One rib stands just inboard of each aileron in a survey drone's wing, 549 mm out from the root. It keeps the wing's section and closes the end of the aileron bay.

Positions are distances ahead of the root trailing edge.
- Wing section here: leading edge at 302, trailing edge at 27, about 32 mm deep inside the 0.7 mm skins. A 0.5 mm strip lines the inside of the leading edge.
- Main spar at 206: a 3 mm web between two carbon caps 10 mm wide and 1.5 mm thick. The web can be notched from above.
- Foam stringers 3 mm thick at 262, 234, 176 and 148, also notched from above.
- A cable bundle passes at 162.
- The aileron's opening starts 1.5 mm outboard of the rib's outer face. A short spar ahead of the hinge butts on that face.
- Air load about 30 N at 3 g.
- 240 a year.

With only 30 N to carry, the rib's main job is to hold the section and locate its neighbours. I laser-cut it from 3 mm plywood, which gives the notches their fit without a tool.

It runs the full chord, from the leading-edge strip back to where the section is only 2.5 mm deep, because it also has to wall off the aileron bay.

All slots for web and stringers open downward, so the rib drops over parts that already stand in the lower skin. Rib and spar web are halved together. About 14 mm of rib remains above that slot, and 30 N over 14 x 3 mm is 0.7 MPa in shear. Bending asks more: half the load, about 60 mm from the spar, makes 15 x 60 = 900 N mm, and over 3 x 14² / 6 = 98 mm³ that is 9 MPa. Birch plywood with its face grain along the chord bears about 30 MPa, so the rib holds even without help from the skins. Shallow recesses 10.2 mm wide, top and bottom, let the carbon caps run through unbroken.

A 16 mm hole midway between the skins passes the cables.

CAD program (OpenSCAD, mm):

```openscad
// Aileron rib.

$fn = 96;

GLUE = 0.06;
PLY = 3;
INCIDENCE = 2.3;  // the wing's flat underside lies level
// each side of the aerofoil: nose points, aim and end of its curve, slope of its flat
UPPER_FOIL = [[[0, 0.042], [0.15, 0.105]], 0.42, 0.68, 0.185];
LOWER_FOIL = [[[0, 0.028]], 0.08, 0.27, tan(INCIDENCE)];
ROOT_CHORD = 330;
END_CHORD = 224;
END_TE = -52;
PANEL = 1065;  // root to the tip piece
SKIN = 0.7;
EDGE = 0.9;  // half the trailing edge's thickness
WING_ROWS = [[0, -ROOT_CHORD, 0], [PANEL, END_TE - END_CHORD, END_TE]];
SPAR_Y = -206;
CAP_W = 10;
CAP_T = 1.5;
PLUG_Y = -162;
STRINGER_T = 3;
STRINGER_NECK = 4;
WIRE_HOLE = 16;
// y, and the stations between which each stringer runs
WING_STRINGERS = [
    [-288, 3, 420], [-262, 3, 863], [-234, 3, 1041],
    [-176, 125, 1041], [-148, 45, 1041], [-120, 158, 547],
    [-93, 3, 547], [-66, 3, 547], [-42, 3, 289]
];
NOSE_LAP = 10;  // the formed strip inside each leading edge, on which both skins lap
NOSE_STRIP = 0.5;
AILERON_X0 = 552;
AILERON_X1 = 1040;
SPAR_XS = [PLY, AILERON_X1 + PLY / 2];
CURVE_STEPS = 120;
eps = 0.01;

x = AILERON_X0 - PLY;  // the rib's station along the wing
sizes = row_at(WING_ROWS, x + PLY / 2);

// The row between two rows of a table, by its first column.
function row_at(rows, at) =
    let (
        k = min(max(len([for (r = rows) if (r[0] <= at) 1]), 1), len(rows) - 1),
        a = rows[k - 1],
        b = rows[k]
    )
    a + (b - a) * (at - a[0]) / (b[0] - a[0]);

function unit(v) = v / norm(v);

function bezier(p, t) =
    len(p) == 1 ? p[0]
    : bezier([for (i = [0 : len(p) - 2]) p[i] * (1 - t) + p[i + 1] * t], t);

// Points [y, height] of one side of an aerofoil: its Bezier polygon, the end of
// its flat, and its blunt trailing edge. inset gives the inside of a skin.
function foil_points(side, lead, trail, inset = 0) =
    let (
        foil = side > 0 ? UPPER_FOIL : LOWER_FOIL,
        chord = trail - EDGE / 2 - lead,
        shape = concat(foil[0], [for (t = [foil[1], foil[2], 1]) [t, foil[3] * (1 - t)]]),
        points = concat(
            [[lead, 0]],
            [for (p = shape) [lead + p[0] * chord, p[1] * chord + EDGE]],
            [[trail, 0]]
        ),
        n = len(points),
        ways = [for (i = [0 : n - 2]) unit(points[i + 1] - points[i])],
        last = ways[n - 2],
        inward = [for (w = concat([ways[0]], ways, [[-last[0], last[1]]])) [w[1], -w[0]]]
    )
    [for (i = [0 : n - 1])
        let (a = inward[i], b = inward[i + 1])
        points[i] + (a + b) * inset / (1 + a * b)];

// The curved front of one side.
function foil_curve(points) =
    let (p = [for (i = [0 : len(points) - 3]) points[i]])
    [for (k = [0 : CURVE_STEPS]) bezier(p, k / CURVE_STEPS)];

// Height of the flat rear of one side.
function flat_height(points, y) =
    let (n = len(points))
    row_at([points[n - 3], points[n - 2]], y)[1];

// Height of the upper or lower skin over a point of the wing's plan.
function skin_z(side, x, y, inset = 0) =
    let (
        row = row_at(WING_ROWS, x),
        points = foil_points(side, row[1], row[2], inset)
    )
    side * row_at(concat(foil_curve(points), [points[len(points) - 2]]), y)[1];

// Height of the spar web's upper or lower edge.
function web_edge(side, x) =
    let (
        y = SPAR_Y + (side < 0 ? CAP_W / 2 : 0),
        inset = SKIN + CAP_T + GLUE + (side > 0 ? 0.15 : 0)
    )
    row_at([for (u = SPAR_XS) [u, skin_z(side, u, y, inset)]], x)[1];

// Height at which a rib and the spar web are halved together.
function web_lap(x) = (web_edge(1, x) + web_edge(-1, x)) / 2;

function stringer_edge(side, x, y) =
    side * min([for (k = [-1, 1]) side * skin_z(side, x, y + k * STRINGER_T / 2, SKIN + GLUE)]);

// Height at which a rib and a stringer are halved together.
function stringer_lap(x, y) =
    let (low = stringer_edge(-1, x, y), high = stringer_edge(1, x, y))
    low + min(2 * STRINGER_NECK, (high - low) / 2);

// The section inside the skins, cut off where it gets thinner than 2.5.
module foil_room(inset) {
    upper = foil_points(1, sizes[1], sizes[2], inset);
    lower = foil_points(-1, sizes[1], sizes[2], inset);
    end = row_at([for (y = [sizes[2], sizes[1]])
        [flat_height(upper, y) + flat_height(lower, y), y]], 2.5)[1];
    top = foil_curve(upper);
    bottom = foil_curve(lower);
    polygon(concat(
        top,
        [[end, flat_height(upper, end)], [end, -flat_height(lower, end)]],
        [for (i = [CURVE_STEPS : -1 : 1]) [bottom[i][0], -bottom[i][1]]]
    ));
}

// A slot, open downward, with its top at z.
module slot(y, z, width) {
    translate([y - width / 2, z - 30])
        square([width, 30]);
}

// What a rib gives up to the nose strip and the stringers.
module rib_notches() {
    difference() {
        translate([sizes[1], 0])
            square([2 * NOSE_LAP + 2, 60], center = true);
        foil_room(SKIN + NOSE_STRIP + 2 * GLUE);
    }
    for (s = WING_STRINGERS)
        if (s[1] < x && x < s[2])
            slot(s[0], stringer_lap(x, s[0]) + 0.1, STRINGER_T + 0.2);
}

module rib() {
    difference() {
        foil_room(SKIN + GLUE);
        rib_notches();
        // spar caps
        for (side = [1, -1])
            translate([SPAR_Y, web_edge(side, x) + side * (5 - 0.1)])
                square([CAP_W + 0.2, 10], center = true);
        // spar web
        slot(SPAR_Y, web_lap(x), PLY + 0.15);
        // wires
        translate([PLUG_Y, (skin_z(1, x, PLUG_Y, SKIN) + skin_z(-1, x, PLUG_Y, SKIN)) / 2])
            circle(d = WIRE_HOLE);
    }
}

linear_extrude(PLY, center = true)
    rib();
```
